- Mounts a sealed connector box on the side of a robot's boom.
- Datum: centre of the box's footprint on the boom's wall; x along the boom.
- Box: an upside-down cup, 82 × 68 mm with 5 mm corner radii, on a rubber gasket. Four M3 screws come down through its corners at (±36.5, ±29.5).
- The cup's cavity is 76 × 62 mm with 15 mm corner radii. The bare circuit board in it lies about 15 mm above the gasket's lower face.
- Boom: 60 mm wide, aluminium wall 4 mm thick that can be tapped. A groove 8 mm wide runs along its middle, and thick corners start 18 mm from the middle.
- Carries about 0.5 kg and the pull of nine plugs, by hand.
- Rain and vibration.
- 30 pieces a year.

The box is 68 mm wide and the boom only 60, so its gasket cannot seal on the boom itself. A flat plate with the box's full outline gives it an even face all round.

I laser-cut it from 4 mm 6061, tap the corners and anodise it. Four millimetres holds eight turns of M3, and the threads need no nuts behind the boom's edges.

Two M4 screws fix the plate to the boom through 4.5 mm holes at (-22, -10) and (22, 10). At 10 mm from the middle they miss the groove and meet the plain 4 mm wall. Set diagonally, they resist twisting in both directions when a plug is pulled.

Both heads lie inside the cavity, under the board, so the gasket's track is broken only by the four corner screws. The box can come off while the plate stays on the boom.

The two 4.5 mm holes open into the cavity, the boom's groove leads water in under the plate, and a plain M4 head doesn't seal. So I bed both heads in silicone, with a bead all round each, and leave it a day to cure before the box goes on. It is a neutral-cure one, because the acetic kind gives off acid that would corrode the bare board. Whenever the plate comes off the boom, the silicone is renewed.

The part in CadQuery (millimetres):

```python
"""Arm hub base."""

import cadquery as cq

SIDES = (-1, 1)
CLEAR = {3: 3.4, 4: 4.5, 5: 5.5, 6: 6.6, 8: 9, 10: 11}
ARM_HUB_SIZE = (82, 68, 25)
ARM_HUB_R = 5
ARM_HUB_BASE_T = 4

ARM_HUB_SCREWS = [(s * 22, s * 10) for s in SIDES]

result = (
    cq.Workplane("XY")
    .rect(*ARM_HUB_SIZE[:2])
    .extrude(ARM_HUB_BASE_T)
    .edges("|Z")
    .fillet(ARM_HUB_R)
    .faces(">Z")
    .workplane(origin=(0, 0, ARM_HUB_BASE_T))
    .pushPoints(ARM_HUB_SCREWS)
    .hole(CLEAR[4])  # these open into the cavity: bed the screws' heads in neutral-cure silicone
    .faces(">Z")
    .workplane(origin=(0, 0, ARM_HUB_BASE_T))
    .rarray(ARM_HUB_SIZE[0] - 9, ARM_HUB_SIZE[1] - 9, 2, 2)
    .hole(3)
)
```
